A drill chuck's nut must lock to the body once the jaws are tight, and the gripping sleeve must stay put at both ends of its 40° free turn; this piece does both. 200,000 are made a year. It lies inside a ring that turns with the nut, of 17.15 mm inner radius and 1.2 mm wall, with windows 4.3 mm high at 0° (4.7 mm wide) and 180° (4.2 mm wide). Through them it feels the sleeve's liner, of 18.5 mm radius with recesses 0.8 mm deep: at 0° a recess when free and plain wall when locked, at 180° a recess at each end of the turn. Inside is the body's ratchet, 52 teeth of 15.24 mm tip radius with radial flanks 0.7 mm deep, which must be cleared by 0.3 mm when free and hold 3 Nm when locked, while 0.3 Nm from the sleeve's inertia must not unlock it.

Pawl and detent are the two ends of one strip, so a single piece needs no pivots or separate springs. The flat wire is 0.6 × 4 mm and has 0.15 mm play above and below in the windows.

Two humps reach out through the windows to the liner. Their bends are tight, 1.3 mm at the middle line, so the wire is bent soft and hardened afterwards. The back between them follows half the ring and shares the bending. Estimates, still to be tested: the detent stresses the strip to 930 MPa and presses with 12 N. The edge of a recess of 3 mm radius slopes 43°; with a friction of 0.15 (8.5°) it holds 12 × tan 51.5° × 18.5 = 280 Nmm, or 0.28 Nm. That is 0.02 Nm short of the 0.3 Nm needed. So the liner's designer is asked to change the detent recesses from 3 to 2 mm radius, at the same depth: their edges then slope 55° and hold 12 × tan 63.5° × 18.5 = 450 Nmm, or 0.45 Nm. The hump's nose, of 1.6 mm outer radius, seats in them as it is.

When the liner presses the hump at 0° inward, the pawl drops 0.59 mm into the ratchet. Its end is ground radial to meet the flank squarely. At 3 Nm it takes 3 / 0.0149 = 200 N, or 84 MPa of direct compression on 2.4 mm². The hump passes this to the edge of the window. Its bend stands 1.5 mm off the line of the force, which adds 200 × 1.5 / 0.24 = 1250 MPa of bending. That makes about 1330 MPa in all, so the strip must be hardened to about 50 HRC, where it yields near 1500 MPa; little is left to spare. In the other direction the pawl's sloping back rides over the teeth.

The part in FreeCAD (millimetres):

```python
"""Lock spring, drawn squeezed, as it sits in the locked chuck.

It is bent with the middle bow 12 degrees more open and the other two bows somewhat less,
so that the humps press with 12 N once it is squeezed to this shape.
"""

import FreeCAD as App
import Part
from FreeCAD import Vector
from math import cos, radians, sin, tan

SPRING_T = 0.6
SPRING_W = 4
KINK, BOW = 1.3, 15
PAWL_END = -26.5  # ground radial here, to meet the ratchet's flank squarely
SPRING_LINE = [(-27.5, 14.85, 0), (-21, 15.9, 4),  # pawl
               (-7, 16, KINK), (1, 20.4, KINK), (6.2, 15.9, KINK),  # its hump, pressed in by the cam
               (35, 18, BOW), (90, 19.1, BOW), (145, 18.55, BOW),  # back
               (174.5, 16.65, KINK), (180, 24.45, KINK), (185.4, 16.4, 0)]  # detent hump
SLEEVE_R = 42.7 / 2
UP = Vector(0, 0, 1)


def polar(radius, angle):
    return Vector(radius * cos(radians(angle)), radius * sin(radians(angle)), 0)


def sector(radius, angle, middle):
    """A wedge of the circle, angle degrees wide about middle."""
    wedge = Part.makeCylinder(radius, SPRING_W, Vector(0, 0, 0), UP, angle)
    return wedge.rotated(Vector(0, 0, 0), UP, middle - angle / 2)


def side(points, radii, offset):
    """The edges of the line with rounded corners, moved by offset to its left."""
    edges = []
    start = points[0] + UP.cross((points[1] - points[0]).normalize()) * offset
    for before, corner, after, radius in zip(points, points[1:], points[2:], radii):
        u = (corner - before).normalize()
        v = (after - corner).normalize()
        half = u.getAngle(v) / 2
        setback = radius * tan(half)
        inward = (v - u).normalize()
        shift = offset if u.cross(v).z > 0 else -offset
        arc_start = corner - u * setback + UP.cross(u) * offset
        arc_middle = corner + inward * (radius / cos(half) - radius + shift)
        arc_end = corner + v * setback + UP.cross(v) * offset
        edges.append(Part.makeLine(start, arc_start))
        edges.append(Part.Arc(arc_start, arc_middle, arc_end).toShape())
        start = arc_end
    end = points[-1] + UP.cross((points[-1] - points[-2]).normalize()) * offset
    edges.append(Part.makeLine(start, end))
    return edges


points = [polar(r, a) for a, r, _ in SPRING_LINE]
radii = [bend for *_, bend in SPRING_LINE[1:-1]]
left = side(points, radii, SPRING_T / 2)
right = side(points, radii, -SPRING_T / 2)
first, last = [Part.makeLine(left[i].Vertexes[i].Point, right[i].Vertexes[i].Point) for i in (0, -1)]
outline = Part.Wire(left + [last] + right[::-1] + [first])

spring = Part.Face(outline).extrude(Vector(0, 0, SPRING_W))
spring = spring.cut(sector(SLEEVE_R, 10, PAWL_END - 5))

result = spring
Part.show(result)
```
